- Closes the left of a steel switch box, and lines the box up on the overhead busway duct that it plugs into.
- Datum: the box's near end and underside. The box is 305 mm long. Its cover rests on this part 166.5 mm up.
- The floor and end walls have 15 mm flanges that lie against this part's inner face.
- The duct face is 22 mm below the underside. The duct's edge runs 0.5 mm inboard of this part's inner face and must be overlapped by about 5 mm near both ends.
- A conduit connector passes through 36 mm along, 56 mm up: thread 26.4 mm, locknut 32 mm across flats.
- M5 screws from outside hold two pivot posts, 204.5 and 248.9 mm along, 117 mm up. A plate inside locates the posts and carries their load.
- One person lifts the box on a ladder; 7.5 kg is the limit for all of it.
- Dry indoor use; 1,500 a year.

The side has to close the box, find the duct's edge and add little weight. The flanges are on its neighbours and the duct's edge lies just inside its inner face, so it can stay flat: one laser-cut blank of DC01, with no bends. At 1,500 a year a press die this size would be hard to pay off. It is spot-welded to the flanges, then powder-coated with the box.

- **Sheet:** 1.5 mm. Going to 2 mm would add 0.305 x 0.1665 m x 0.5 mm x 7,850 kg/m³ = 0.2 kg.
- **Tabs:** two, 60 mm wide, reach 27 mm below the underside: 22 mm to the duct face and 5 mm past it. They stand at the extreme ends, so when both touch the duct the box lies parallel to it.
- **Conduit hole:** 28.2 mm clears the thread by 1.8 mm and still leaves the 32 mm locknut a rim to bear on.
- **Post holes:** 5.5 mm, plain clearance for M5, because the plate inside does the locating.

The model, in CadQuery:

```python
"""Left side, lying on its outer face: X runs along the box from its near end, Y up from its underside."""

from math import cos, radians
import cadquery as cq

BOX_L = 305
BOX_H = 168
SHEET = 1.5
M5_CLEAR = 5.5
FLOOR = 60  # height of the box's underside in the whole switch; CRANK_Z is measured from the same zero, so FLOOR cancels out in POSTS
WALL_H = BOX_H - SHEET
TAB_L, TAB_H = 60, 27
FITTING_Y = 36
FITTING_Z = 56
FITTING_HOLE = 28.2
HEAD_Y, CRANK_Z = 229.5, FLOOR + 117
BAIL_Y = HEAD_Y - 25
SWING = 14.5
ROD_R = 20
CRANK_Y = HEAD_Y + ROD_R * cos(radians(SWING))

POSTS = [(y, CRANK_Z - FLOOR) for y in (BAIL_Y, CRANK_Y)]

side = cq.Workplane("XY").box(BOX_L, WALL_H, SHEET, centered=False)
for y in (0, BOX_L - TAB_L):
    tab = cq.Workplane("XY", origin=(y, -TAB_H, 0)).box(
        TAB_L, TAB_H, SHEET, centered=False
    )
    side = side.union(tab)

side = (
    side.edges("|Z")
    .edges("<Y")
    .fillet(3)
    .faces(">Z")
    .workplane(origin=(0, 0, 0))
    .pushPoints([(FITTING_Y, FITTING_Z)])
    .hole(FITTING_HOLE)
    .faces(">Z")
    .workplane(origin=(0, 0, 0))
    .pushPoints(POSTS)
    .hole(M5_CLEAR)
)

result = side
```
